- Raises the plate that carries a chain drive's gearbox off a carrier's floor, so that the drive sprocket and its chain can run underneath.
- Datum: the sprocket's middle position, and the floor.
- Sprocket: 55.6 mm over its teeth. It shifts 5 either way along the chain's pull to tension it.
- Chain: link plates 8.2 wide. It arrives from one side only, and its highest point is 18.6 above the floor. Before tensioning, it must be able to hang round the sprocket clear of the teeth.
- Four M6 screws clamp the stack to the floor, at 13 and 31 from the datum away from the chain, and 50 to each side.
- Load: 690 N of chain pull, plus the clamping.
- Room: 57 away from the chain, 40 toward it.
- One per carrier, ten a year.

Everything here follows from the chain. It needs 18.6 mm of height, so I cut the foot from 20 mm 6061 plate and the thickness does the spacing.

The pocket is 74 mm wide, open toward the chain. A slack chain lying against its wall has its inner edge at 37 − 8.2 = 28.8 mm from the centre, and the teeth reach 27.8. That 1 mm lets the sprocket be set in and meshed afterwards. The pocket's round end is centred 5 mm beyond the middle position, so the same gap remains with the sprocket at the far end of its travel.

The outline is 85 x 128 mm. It leaves 8 mm of wall behind the pocket and room beside it for four 6.6 mm holes. The screws run straight through to the floor, so the foot sees mainly compression. It is laser-cut, drilled and tumbled.

CAD program (OpenSCAD, mm):

```openscad
// Drive foot. Stands round the drive's sprocket

$fn = 96;

SIDES = [-1, 1];
CLEARANCE_M6 = 6.6;
FOOT = 100;
FOOT_T = 20;
FOOT_GAP = 74;  // against the pocket's wall the slack chain stands 1 clear of the teeth, so that a sprocket can be set into it or meshed anew
DRIVE_PLATE_X = [-35, 50];
DRIVE_PLATE_W = 128;
DRIVE_PLATE_R = 5;
DRIVE_SCREW_X = [13, 31];
DRIVE_SCREW_Y = 50;
TAKE_UP = 5;

module drive_outline() {
    offset(r = DRIVE_PLATE_R)
        offset(delta = -DRIVE_PLATE_R)
            translate([DRIVE_PLATE_X[0], -DRIVE_PLATE_W / 2])
                square([DRIVE_PLATE_X[1] - DRIVE_PLATE_X[0], DRIVE_PLATE_W]);
}

module slot(length, width) {
    hull()
        for (s = SIDES)
            translate([s * length / 2, 0])
                circle(d = width);
}

module drive_screws() {
    for (x = DRIVE_SCREW_X, s = SIDES)
        translate([x, s * DRIVE_SCREW_Y])
            children();
}

module foot() {
    linear_extrude(height = FOOT_T)
        difference() {
            drive_outline();
            translate([TAKE_UP - FOOT / 2, 0])
                slot(FOOT, FOOT_GAP);
            drive_screws()
                circle(d = CLEARANCE_M6);
        }
}

foot();
```
